- Job: joins a removable cross tie to a post of a gantry frame.
- Post: 140 mm square steel tube with 6 mm walls; the face is flat over its middle 122 mm. The joint's centre is the datum.
- Tie: 100 mm square tube ending in a 10 mm thick flange. Four M10 x 20 screws pass through it at 40 mm either side of the datum and 85 mm above and below.
- At two of the four posts, cables pass through the centre. The post's hole there is 50 mm and is lined with a rubber grommet, whose flange lies on the post's face, 56 mm across and 2 mm high. The cable bundle mustn't rub on an edge.
- Load: up to 1.5 kN along the tie in an emergency stop.
- The tie must seat flat although the post is welded.
- Indoor workshop; 120 a year.

The screws reach 10 mm past the flange. The post's 6 mm wall alone would give an M10 thread four turns, so a separate pad is welded on to carry the threads. At 12 mm thick it takes the full 10 mm, between six and seven turns, and the screw ends stay 2 mm short of the post.

S235 welds readily to the post. The outline is laser-cut, 120 x 220 mm: the width stays on the tube's flat, and the height puts 25 mm of steel beyond each screw's centre. The corners have 6 mm radii.

The central hole is 60 mm, so its edge stands 5 mm back from the post's cable hole all round, and 2 mm clear of the grommet's flange. Welding pulls the plate out of flat, so it is cut from 16 mm plate and its face is milled down to the 12 mm afterwards. The four holes are tapped right through before welding: the post's wall then closes them behind, and a tap's tapered tip would leave the last 2 to 4 mm without full thread. After milling, a tap is run through them again to clear the burrs.

The model, in CadQuery:

```python
"""Tie pad."""

import cadquery as cq

TIE_PLATE = (120, 220)
TIE_PAD_T = 12
TIE_BOLTS = [(x, y) for x in (-40, 40) for y in (-85, 85)]
WAY = 50

thickness = TIE_PAD_T
hole = 10

result = (
    cq.Workplane("XY")
    .rect(*TIE_PLATE)
    .extrude(thickness)
    .edges("|Z")
    .fillet(6)
    .faces(">Z")
    .workplane(origin=(0, 0, thickness))
    .pushPoints(TIE_BOLTS)
    .hole(hole)
    .faces(">Z")
    .workplane(origin=(0, 0, thickness))
    .hole(WAY + 10)
)
```
